Chassis pan for a combat robot, one a year. Datum: its underside, under the rear axle; x right, y forward, z up.

- Plank below: M4 bolts at (±43, 130), (±44, 116).
- Skid plate at z -20: 2.9 mm screws from below at (±40, 49), (±24, 57).
- Battery 135 x 51 x 25, 330 g, crosswise, y 78.5. Its cover, 3 mm thick at z 28, is screwed at (±28.5, 110), (±11, 49.5).
- Receiver 61 x 34, y 141, z 12; three 4.8 mm ties.
- Servo, output down at y 219: case 40.4 x 20, longer end rearward, ears at z 12, holes 49.5 x 10.
- Radio pack 21 x 44 x 21 at (43.5, 177.5), taped.
- Battery socket, 12 wide: screws at (-77, 38), (-77, 50), seat z 3.
- Aerial socket: 6 mm stem at (-8, 168), z 12.
- Signal lead: two ties, right edge.

Keep behind y 45 clear, except under the battery socket. Landings put 72 N upward on the axle; blows reach 9 g.

One piece has to hold many things at different heights, so I print it in PA12 powder; a mould for one is out of the question.

A 3 mm floor has a 10 mm rim. Ahead of the battery a hollow spine rises to 12 mm and carries receiver and servo. At the rear, a hollow foot drops 20 mm to the skid plate.

The battery bay is the weak place. A landing bends it by 72 N x 78.5 mm = 5.7 N m. I let the battery's cover work as the upper chord: 28 mm above the floor's middle, it carries about 200 N. Ribs stiffen its front posts.

At 9 g the battery presses with about 30 N on the bay's cross walls. The radio pack bears on printed stops, so its tape only holds it down. A web braces the socket's shelf, because people will tug at the plug. Slots take the ties, and round holes lighten tray and spine. Only the aerial's seat is reamed, to 5.93 mm.

CAD program (CadQuery, mm):

```python
"""Pan. The origin lies on its underside, under the axle."""

import math
import cadquery as cq

LEFT, RIGHT = -1, 1
SIDES = (LEFT, RIGHT)


def bearing_of(a, b):
    return math.degrees(math.atan2(b[1] - a[1], b[0] - a[0]))


TAP_PILOT, TAP_CLEAR = 2.3, 3.4  # for 2.9 mm tapping screws
M4_CLEAR = 4.5
DECK_Z = 46
PAN_BOLTS = [(s * x, y) for x, y in ((43, 130), (44, 116)) for s in SIDES]
FLOOR, RIM_H, RIM_T = 3, 10, 2.5
PAN_EDGE = [(71, 45), (71, 106), (66, 150), (61, 185), (54, 218), (43, 231)]
PAN_REAR, PAN_HALF = PAN_EDGE[0][1], PAN_EDGE[0][0]
SPINE_H, SPINE_HALF, SPINE_NOSE_HALF = 12, 32.5, 24.5
SPINE_Y, SPINE_STEP, SPINE_NOSE_Y = 105, (209, 219), 232
TRAY_RIB_Y = 154
TRAY_HOLES = [(45, 168, 10), (43, 186, 10), (42.5, 203, 8), (39, 217, 6), (45.5, 223, 3)]
SPINE_HOLES = [(24, 168, 6), (22, 186, 7.5), (22, 205, 7)]
BATTERY_L, BATTERY_W, BATTERY_H, BATTERY_Y = 135, 51, 25, 78.5
BAY_WALL_H = 24
BRACE_POSTS = [(s * 28.5, 110) for s in SIDES]
BAR_POSTS = [(s * 11, 49.5) for s in SIDES]
POST_H = FLOOR + BATTERY_H
FOOT_HALF, FOOT_L = 46, 16
FOOT_SCREWS = [(s * x, y) for x, y in ((40, 49), (24, 57)) for s in SIDES]
SKID_Z = 26  # its top face
SERVO_Y = 219
SERVO_L = 40.4
SERVO_W = 20
SERVO_AXIS = 10.1
SERVO_MID = SERVO_AXIS - SERVO_L / 2
SERVO_HOLES = [(SERVO_MID + a * 49.5 / 2, b * 5) for a in SIDES for b in SIDES]
RX_Y = 141
TIES_X, TIE_W, TIE_T, TIE_SPAN = (-15.5, 0, 15.5), 4.8, 1.3, 20
BAR_TIE_W, BAR_TIE_T = 2.5, 1
BUSH_AT = (-8, 168)
BUSH_SEAT = 5.93
PACK_W, PACK_L, PACK_X, PACK_Y = 21, 44, 43.5, 177.5
PACK_PLAY, PACK_STOP_H, PACK_STOP_GAP = 0.4, 14, 10
LEAD_TIES_Y = (109.5, 129)
LEAD_TIE_Z = 5
CONNECTOR_W = 12
CONNECTOR_Y = (33, 55, 72)
CONNECTOR_X = -PAN_HALF - CONNECTOR_W / 2
SOCKET_SCREWS, SOCKET_WEB_H = (-17, -5), 16  # from the mating face


def block(x0, x1, y0, y1, z0, z1):
    centre = ((x0 + x1) / 2, (y0 + y1) / 2, (z0 + z1) / 2)
    return cq.Workplane("XY", origin=centre).box(abs(x1 - x0), abs(y1 - y0), abs(z1 - z0))


def posts(d, places, z0, z1):
    return cq.Workplane("XY", origin=(0, 0, z0)).pushPoints(places).circle(d / 2).extrude(z1 - z0)


def both_sides(half):
    """An outline that is symmetric about x = 0, from its right half."""
    return [*half, *[(-x, y) for x, y in reversed(half) if x]]


def spine_outline(inset):
    half, nose = SPINE_HALF - inset, SPINE_NOSE_HALF - inset
    rear, step = SPINE_Y + 3 * inset, [y - inset / 2 for y in SPINE_STEP]
    return (
        cq.Workplane("XY")
        .moveTo(half, rear)
        .lineTo(half, step[0])
        .lineTo(nose, step[1])
        .lineTo(nose, SPINE_NOSE_Y)
        .threePointArc((0, SPINE_NOSE_Y + nose), (-nose, SPINE_NOSE_Y))
        .lineTo(-nose, step[1])
        .lineTo(-half, step[0])
        .lineTo(-half, rear)
        .close()
    )


def pan_edge(y):
    """x of the rim's outer face."""
    (x0, y0), (x1, y1) = next(run for run in zip(PAN_EDGE, PAN_EDGE[1:]) if run[1][1] >= y)
    return x0 + (x1 - x0) * (y - y0) / (y1 - y0)


def at_front(edge):
    return edge.Center().y > PAN_EDGE[3][1] + 1


PAN_SERVO_HOLES = [(b, SERVO_Y + a) for a, b in SERVO_HOLES]
PAN_SOCKET_HOLES = [(CONNECTOR_X, CONNECTOR_Y[1] + y) for y in SOCKET_SCREWS]
EDGE_TURN = bearing_of(PAN_EDGE[1], PAN_EDGE[2]) - 90
LEAD_TIE_PLACES = [
    cq.Location((pan_edge(y), y, 0), (0, 0, 1), EDGE_TURN - 90) * cq.Location((0, -RIM_T / 2, LEAD_TIE_Z))
    for y in LEAD_TIES_Y
]

foot = SKID_Z - DECK_Z
bay = (BATTERY_Y - BATTERY_W / 2 - 0.4, BATTERY_Y + BATTERY_W / 2 + 0.4)

plan = both_sides(PAN_EDGE)
pan = cq.Workplane("XY").polyline(plan).close().extrude(RIM_H).edges("|Z").filter(at_front).fillet(12)
pocket = (
    cq.Workplane("XY", origin=(0, 0, FLOOR))
    .polyline(plan)
    .close()
    .offset2D(-RIM_T)
    .extrude(RIM_H)
    .edges("|Z")
    .filter(at_front)
    .fillet(12 - RIM_T)
)
pan = pan.cut(pocket)

# battery bay
pan = pan.union(block(-PAN_HALF, PAN_HALF, PAN_REAR, bay[0], 0, BAY_WALL_H))
for s in SIDES:
    pan = pan.cut(block(s * 18, s * (PAN_HALF - RIM_T), PAN_REAR + RIM_T, bay[0] - RIM_T, FLOOR, BAY_WALL_H - RIM_T))
    pan = pan.cut(block(s * 18, s * (PAN_HALF - RIM_T), PAN_REAR + RIM_T, bay[0], FLOOR + 6, BAY_WALL_H - RIM_T))
pan = pan.union(block(-PAN_HALF + 1, PAN_HALF - 1, bay[1], bay[1] + RIM_T, 0, RIM_H))
pan = pan.union(block(-16, 16, PAN_REAR, bay[0], 0, POST_H))
for s in SIDES:
    pan = pan.union(block(s * SPINE_HALF, s * 64, TRAY_RIB_Y - 1, TRAY_RIB_Y + 1, 0, RIM_H - 3))
    pan = pan.union(block(s * (BATTERY_L / 2 + 0.2), s * PAN_HALF, *bay, 0, RIM_H))

# raised spine, open below
spine = spine_outline(0).extrude(SPINE_H).faces(">Z").edges("not <Y").chamfer(1)
pan = pan.union(spine).cut(spine_outline(FLOOR).extrude(SPINE_H - FLOOR))
pan = pan.union(posts(7.6, BRACE_POSTS, 0, POST_H))
for x, y in BRACE_POSTS:  # the battery's cover is the upper chord of the bay, and in a landing it pushes on these ribs
    rib = (
        cq.Workplane("YZ", origin=(x, 0, 0))
        .polyline([(y, SPINE_H - 1), (y + 12.5, SPINE_H - 1), (y + 3, POST_H - 1), (y, POST_H - 1)])
        .close()
        .extrude(2, both=True)
    )
    pan = pan.union(rib)
pan = pan.cut(posts(TAP_PILOT, BRACE_POSTS + BAR_POSTS, POST_H - 13, POST_H))

# foot
pan = pan.union(block(-FOOT_HALF, FOOT_HALF, PAN_REAR, PAN_REAR + FOOT_L, foot, 0))
pan = pan.cut(block(-FOOT_HALF + RIM_T, FOOT_HALF - RIM_T, PAN_REAR + RIM_T, PAN_REAR + FOOT_L - RIM_T, foot, 0))
pan = pan.union(posts(7.6, FOOT_SCREWS, foot, 0))
pan = pan.cut(posts(TAP_PILOT, FOOT_SCREWS, foot, foot + 12))

# servo window and bosses
pan = pan.union(posts(7.6, PAN_SERVO_HOLES, SPINE_H - 9, SPINE_H - 1))
pan = pan.cut(posts(2.8, PAN_SERVO_HOLES, SPINE_H - 9, SPINE_H))
pan = pan.cut(
    block(
        -SERVO_W / 2 - 0.3, SERVO_W / 2 + 0.3,
        SERVO_Y + SERVO_MID - SERVO_L / 2 - 0.3, SERVO_Y + SERVO_AXIS + 0.3,
        0, SPINE_H,
    )
)

# shelf and web for the battery socket
pan = pan.union(
    block(CONNECTOR_X - CONNECTOR_W / 2, -PAN_HALF + RIM_T, CONNECTOR_Y[0], CONNECTOR_Y[1] + 2, 0, FLOOR)
)
web = (
    cq.Workplane("YZ", origin=(-PAN_HALF, 0, 0))
    .polyline([(CONNECTOR_Y[0], 0), (PAN_REAR, 0), (PAN_REAR, SOCKET_WEB_H), (CONNECTOR_Y[0], FLOOR + 1)])
    .close()
    .extrude(RIM_T)
)
pan = pan.union(web).cut(posts(TAP_CLEAR, PAN_SOCKET_HOLES, 0, FLOOR))

# the radio pack lies between spine, rib and these stops, so that a ram doesn't load its tape
nose, side = PACK_Y + PACK_L / 2 + PACK_PLAY, PACK_X + PACK_W / 2 + PACK_PLAY
for x0, x1 in ((SPINE_HALF - 2, PACK_X - PACK_STOP_GAP / 2 - 1), (PACK_X + PACK_STOP_GAP / 2 - 1, side + 2)):
    pan = pan.union(block(x0, x1, nose, nose + RIM_T, 0, PACK_STOP_H))
pan = pan.union(block(side, side + 2, TRAY_RIB_Y, TRAY_RIB_Y + 14, 0, RIM_H))

for place in LEAD_TIE_PLACES:
    pan = pan.cut(
        cq.Workplane(cq.Plane(place)).rect(BAR_TIE_W + 0.8, RIM_T + 1).extrude(-(BAR_TIE_T + 0.5))
    )
for x, y, d in TRAY_HOLES + SPINE_HOLES:
    pan = pan.cut(posts(d, [(-x, y), (x, y)], 0, SPINE_H if x < SPINE_HALF else FLOOR))
pan = pan.cut(posts(M4_CLEAR, PAN_BOLTS, 0, FLOOR))
pan = pan.cut(posts(BUSH_SEAT, [BUSH_AT], 0, SPINE_H))
pan = pan.cut(
    cq.Workplane("XY", origin=(0, 0, SPINE_H))
    .pushPoints([(x, RX_Y + s * (TIE_SPAN + TIE_T / 2)) for x in TIES_X for s in SIDES])
    .box(TIE_W + 1, TIE_T + 1.2, 2 * FLOOR + 1)
)

result = pan
```
